This plate carries one track module of a small robot: a gearmotor, an idler and a row of ground wheels, all hung from the robot's deck. In mm, x runs from the robot's middle toward the nose, y outward and z up from the floor. The plate's outer face is at y = 95.

- Deck: underside at z = 110, edge at y = 95, M3 holes at x = 68 and 97, y = 87.5.
- Gearmotor, inside: axis at x = 161, z = 80.1. Its 25 mm face has a 7 mm boss and two M3 threads 17 apart along x.
- Ground wheel axles, outside, each on an M4 screw: z = 28.6, x = 191.5, 136, 80.5 and 25. The last must adjust by 4 or more along x.
- Idler axle, M4: x = 242.5, z = 62.1, adjustable by 4.5 or more along x.
- Nothing below z = 15.
- Load: 37 N upward at y = 122, at any axle. With the track's pull, an axle takes up to 74 N. In turns, 30 N sideways at the floor.
- 4,000 a year of this hand.

Everything bolts to one flat face, with a flange to reach the deck, so this is a folded sheet part. I laser-cut it from 2 mm 5052-H32, fold it at 2 mm inside radius and anodise it.

The deck flange is a tab 48 mm long and 15 mm wide. The wheels' load acts 28 mm outside the plate, so the bend sees 37 × 28 / 32 = 32 MPa. In turns the side load adds 30 × 106 / 32 = 99 MPa. That and the twist from a load near the nose are to be tested. The notch beside the tab ends in 3 mm radius reliefs, because the load enters the tab there. The tab's holes start only 1.8 mm from the bend, so they are drilled after folding. A second tab further out has two spare M3 holes.

Three axles get 4.3 mm round holes. The idler's slot is 9 mm long and the last wheel's 9.5 mm, which gives 4.7 and 5.2 mm of travel.

CAD program (CadQuery, mm):

```python
"""Side plate A. Here y is the brief's height z, and z is its outward y less 93: the inner face lies on z = 0 and the tabs bend toward -z."""

import math
import cadquery as cq

SHEET = 2
M3_CLEAR, M4_CLOSE = 3.4, 4.3
DECK_W = 190
DECK_TOP = 112
DECK_UNDER = DECK_TOP - SHEET
BOLT_X, BOLT_Y = (68, 97), 87.5
KNUCKLE_R = 1.6
GROUSER_H = 4
WHEEL_D = 46
AXLE_Z = GROUSER_H + KNUCKLE_R + WHEEL_D / 2
FIRST_WHEEL_X, WHEEL_PITCH = 191.5, 55.5
WHEEL_X = [FIRST_WHEEL_X - k * WHEEL_PITCH for k in range(4)]
NOSE = (242.5, AXLE_Z + 33.5)
DRIVE = (161, AXLE_Z + 51.5)
PLATE_OUT = DECK_W / 2
PLATE_IN = PLATE_OUT - SHEET
BEND_R, FLANGE_W, TAB_L, RELIEF_R = 2, 15, 48, 3
BEND_Z = DECK_UNDER - SHEET - BEND_R
PLATE_X, PLATE_BOTTOM = (61, 201), AXLE_Z - 10
TAB_X, SPARE_HOLE_X = (PLATE_X[0], PLATE_X[1] - TAB_L), (161, 190)
NOSE_R, NOSE_ROOT_Z, NOSE_FILLET = 8, AXLE_Z + 53.5, 10
TAIL_X, TAIL_TOP_Z, TAIL_ROOT_Z, TAIL_R, TAIL_FILLET = 13, AXLE_Z + 10.5, AXLE_Z + 28, 8, 15
TAIL_SLOT_L = 9.5
NOSE_SLOT_L = 9  # its travel takes up more than one link of track
VENT_X, VENT_Z, VENT_SIZE, VENT_PITCH, VENT_TILT, VENT_R = (205.5, 157.5, 104.5), AXLE_Z + 24, (3, 15), 8, 13, 0.8
GRID, GRID_PITCH, GRID_D = (114, AXLE_Z + 57.5), 8, 3
BOSS_D = 7
FACE_SCREWS = 17


def tangent_point(point, centre, radius, turn):
    """Where a line from a point touches a circle; turn picks the side."""
    reach = math.dist(point, centre)
    angle = math.atan2(point[1] - centre[1], point[0] - centre[0]) + turn * math.acos(radius / reach)
    return centre[0] + radius * math.cos(angle), centre[1] + radius * math.sin(angle)


def plate_web():
    """The flat of a side plate below its bend, nose toward +x."""
    inner, outer = PLATE_X
    chin, brow, tail_root = (outer, PLATE_BOTTOM), (outer, NOSE_ROOT_Z), (inner, TAIL_ROOT_Z)
    tail = [(TAIL_X, TAIL_TOP_Z), (TAIL_X, PLATE_BOTTOM)]
    under, over = tangent_point(chin, NOSE, NOSE_R, 1), tangent_point(brow, NOSE, NOSE_R, -1)
    web = (
        cq.Workplane("XY")
        .polyline([over, brow, (outer, BEND_Z), (inner, BEND_Z), tail_root, *tail, chin, under])
        .threePointArc((NOSE[0] + NOSE_R, NOSE[1]), over)
        .close()
        .extrude(SHEET)
    )
    for corners, radius in (([chin, brow], NOSE_FILLET), ([tail_root], TAIL_FILLET), (tail, TAIL_R)):
        edges = [web.edges(cq.selectors.NearestToPointSelector((*c, SHEET / 2))).val() for c in corners]
        web = web.newObject(edges).fillet(radius)

    web = (
        web
        # the notch ends in round reliefs, where the plate's load enters its tab
        .pushPoints([((inner + outer) / 2, BEND_Z)])
        .slot2D(outer - inner - 2 * TAB_L, 2 * RELIEF_R)
        .cutBlind(SHEET)
        .pushPoints([(x, AXLE_Z) for x in WHEEL_X[:3]])
        .circle(M4_CLOSE / 2)
        .cutBlind(SHEET)
        .pushPoints([NOSE])
        .slot2D(NOSE_SLOT_L, M4_CLOSE)
        .cutBlind(SHEET)
        .pushPoints([(WHEEL_X[3], AXLE_Z)])
        .slot2D(TAIL_SLOT_L, M4_CLOSE)
        .cutBlind(SHEET)
        # the face of a 25GA gearmotor
        .pushPoints([DRIVE])
        .circle(BOSS_D / 2 + 0.15)
        .cutBlind(SHEET)
        .pushPoints([(DRIVE[0] + side * FACE_SCREWS / 2, DRIVE[1]) for side in (-1, 1)])
        .circle(M3_CLEAR / 2)
        .cutBlind(SHEET)
    )

    vents = (
        cq.Sketch()
        .push([(x + k * VENT_PITCH, VENT_Z) for x in VENT_X for k in (-1, 0, 1)])
        .rect(*VENT_SIZE, angle=-VENT_TILT)
        .reset()
        .vertices()
        .fillet(VENT_R)
        .reset()
    )
    grid = (
        cq.Workplane("XY", origin=(*GRID, 0))
        .rarray(GRID_PITCH, GRID_PITCH, 6, 2)
        .circle(GRID_D / 2)
        .extrude(SHEET)
    )
    return web.cut(cq.Workplane("XY").placeSketch(vents).extrude(SHEET)).cut(grid)


plate = plate_web()

diagonal = math.sqrt(0.5)
bend_outer = BEND_R + SHEET
for start in TAB_X:
    tab = (
        cq.Workplane("YZ", origin=(start, 0, 0))
        .moveTo(BEND_Z, 0)
        .lineTo(BEND_Z, SHEET)
        .threePointArc(
            (BEND_Z + bend_outer * diagonal, -BEND_R + bend_outer * diagonal),
            (DECK_UNDER, -BEND_R),
        )
        .lineTo(DECK_UNDER, SHEET - FLANGE_W)
        .lineTo(DECK_UNDER - SHEET, SHEET - FLANGE_W)
        .lineTo(DECK_UNDER - SHEET, -BEND_R)
        .threePointArc(
            (BEND_Z + BEND_R * diagonal, -BEND_R + BEND_R * diagonal),
            (BEND_Z, 0),
        )
        .close()
        .extrude(TAB_L)
    )
    plate = plate.union(tab)

bolt_holes = (
    cq.Workplane("XZ", origin=(0, DECK_UNDER, 0))
    .pushPoints([(x, BOLT_Y - PLATE_IN) for x in BOLT_X + SPARE_HOLE_X])
    .circle(M3_CLEAR / 2)
    .extrude(SHEET)
)

result = plate.cut(bolt_holes)
```
